This bracket joins a small robot's left arm to its shoulder servo. Datum: the centre of that servo's horn face; x points outward along its shaft, y back, z up, in mm.

Both horns are alike: 20 across, a pilot 7.9 across and 0.5 high, and four M2 threads on a 14 circle at 45°. Round the first horn, at x = −0.2, lies a support flange 28 across that your bracket may lean on.

The arm's roll axis runs fore and aft at x = 24, z = −11. Its horn faces back at y = 19.85. In front sits a ball bearing, 8 across, from y = −18.95 to −22.95, with a 0.9 flange at its outer end. It is fitted last, from outside, and must not be squeezed sideways. Its inner ring stands on a standoff 4.2 across, with a washer 10 across round it that reaches y = −18.65; both are on the arm before your bracket goes on.

The arm's housing hangs from the roll axis, and its upper end sweeps a 20.9 radius round it, between y = −17.15 and the rear horn. Screw heads are 1.6 high. Either servo can stall at 0.98 N m. 200 a year.

The roll axis needs holding on both sides of the arm, so the bracket is a fork: a web on the first horn and two ears reaching out and down. Two bends in laser-cut 1.5 mm aluminium 5052-H32 make it.

The web is 21 mm high and leans on the support flange under load. With its inner face at x = 1.5, it leaves 22.5 mm to the roll axis, so the housing's 20.9 mm sweep passes. It clears the lower screw heads by 0.4 mm.

The rear ear has a 10 mm radius round the horn's screws. The front ear needs only 7 mm round the bearing. That bearing slides in a reamed 8 mm seat with a 0.3 mm lead-in, and the ear can float along it. An error in the fork's width therefore does not load the shaft.

When the arm servo stalls, it twists the web between horn and rear ear: 3 × 980 / (21 × 1.5²) = 62 MPa of shear, against a yield of about 110. Each ear has one window to save weight.

The model, in build123d:

```python
"""Shoulder bracket left. Its origin is on the pitch horn's face; the ears reach out and down to the roll axis."""

import math
from build123d import *

THIN, THICK = 1.2, 1.5  # sheet of the arm's housing; sheet of this bracket. The inside bend radius is one thickness
M2_CLEAR = 2.2
LEAD_IN = 0.3
HORN_FACE = 14
HORN_CIRCLE = 14
HORN_HOLES = [(HORN_CIRCLE / 2 * math.cos(a), HORN_CIRCLE / 2 * math.sin(a)) for a in map(math.radians, range(45, 360, 90))]
HOLDER_W = 21
HOLDER_H = 23
BEARING_D = 8
BEARING_SEAT = BEARING_D  # reamed H7, for a bearing or a horn's pilot; the ear floats on the outer ring, so that a fork's width puts no load on the shaft
PIVOT_L = 3  # standoff that carries the bearing's inner ring
FORK_PLAY = 0.9  # between that standoff and the ear: a fork slides on over the horn's pilot with 0.4 to spare
EAR_GAP = PIVOT_L - THIN + FORK_PLAY  # from the arm's housing to the ear that carries the bearing
FORK_W = HORN_FACE + HOLDER_H + EAR_GAP + 2 * THICK
PIVOT_LOBE = 7
HORN_LOBE = 10
SHOULDER_OUT = 24
SHOULDER_DROP = 11
HIGH = (Align.CENTER, Align.CENTER, Align.MAX)


def across(y):
    """The upright plane at y, with x and z as its axes; it is extruded toward -y."""
    return Plane.XZ.offset(-y)


def strip(corners, t):
    """Section of a folded strip. The corners lie on one face, and the other face is t to their left."""
    points = [Vector(p) for p in corners]
    ways = [(b - a).normalized() for a, b in zip(points, points[1:])]
    lefts = [Vector(-w.Y, w.X) for w in ways]
    others = [p + (a + b) * (t / (1 + a.dot(b))) for p, a, b in zip(points, lefts[:1] + lefts, lefts + lefts[-1:])]
    face = Face(Wire.make_polygon(points + others[::-1]))
    for point, other, a, b in zip(points[1:], others[1:], ways, ways[1:]):
        for corner, radius in zip((point, other), (2 * t, t) if a.cross(b).Z > 0 else (t, 2 * t)):
            face = face.fillet_2d(radius, [face.vertices().sort_by_distance(corner)[0]])
    return face


def outline(*nodes):
    """A face drawn counter-clockwise through corners (x, y) and round circles (x, y, r); r < 0 is a hollow."""
    centres, radii = [Vector(n[:2]) for n in nodes], [n[2] if len(n) > 2 else 0 for n in nodes]
    rim = lambda k, heading: centres[k] + Vector(math.sin(heading), -math.cos(heading)) * radii[k]
    spans = [centres[k] - centres[k - 1] for k in range(len(nodes))]
    headings = [math.atan2(d.Y, d.X) + math.asin((radii[k - 1] - radii[k]) / d.length) for k, d in enumerate(spans)]
    edges = []
    for k, (come, go) in enumerate(zip(headings, headings[1:] + headings[:1])):
        edges.append(Edge.make_line(rim(k - 1, come), rim(k, come)))
        if radii[k]:
            turn = (go - come) % math.copysign(math.tau, radii[k])
            edges.append(Edge.make_three_point_arc(rim(k, come), rim(k, come + turn / 2), rim(k, go)))
    return Face(Wire(edges))


def window(*corners, radius=1):
    """A polygon with rounded corners."""
    face = Face(Wire.make_polygon([Vector(p) for p in corners]))
    return face.fillet_2d(radius, face.vertices())


def horn_holes(centre):
    """A seat for the horn's pilot, and clearance for its four screws."""
    with BuildSketch() as holes, Locations(centre):
        Circle(BEARING_SEAT / 2)
        with Locations(*HORN_HOLES):
            Circle(M2_CLEAR / 2)
    return holes.sketch


def bearing_seat(face):
    """The hole through an ear, with a lead-in on its outer face, whose z points outward."""
    return face * (Cylinder(BEARING_SEAT / 2, THICK, align=HIGH, mode=Mode.PRIVATE) + Cone(BEARING_SEAT / 2, BEARING_SEAT / 2 + LEAD_IN, LEAD_IN, align=HIGH, mode=Mode.PRIVATE))


half, root, pivot = HOLDER_W / 2, 2 * THICK, (SHOULDER_OUT, -SHOULDER_DROP)
section = [(root + 1, FORK_W / 2), (0, FORK_W / 2), (0, -FORK_W / 2), (root + 1, -FORK_W / 2)]
ear = lambda lobe: outline((root, half), (root, -half), (root + 3, -half), (*pivot, lobe), (root + 3, half))
with BuildPart() as bracket:
    extrude(strip(section, THICK), half, both=True)
    extrude(across(-FORK_W / 2) * ear(PIVOT_LOBE), THICK, dir=(0, 1, 0))
    extrude(across(FORK_W / 2) * ear(HORN_LOBE), THICK, dir=(0, -1, 0))
    extrude(Plane.XZ * window((6, 5.5), (6, -6.5), (12, -8.5), (15, -2.5)), FORK_W / 2, both=True, mode=Mode.SUBTRACT)
    add(bearing_seat(across(-FORK_W / 2).location * Pos(*pivot)), mode=Mode.SUBTRACT)
    extrude(across(FORK_W / 2) * horn_holes(pivot), THICK, both=True, mode=Mode.SUBTRACT)
    extrude(Plane.YZ * horn_holes((0, 0)), THICK, mode=Mode.SUBTRACT)

result = bracket.part
```
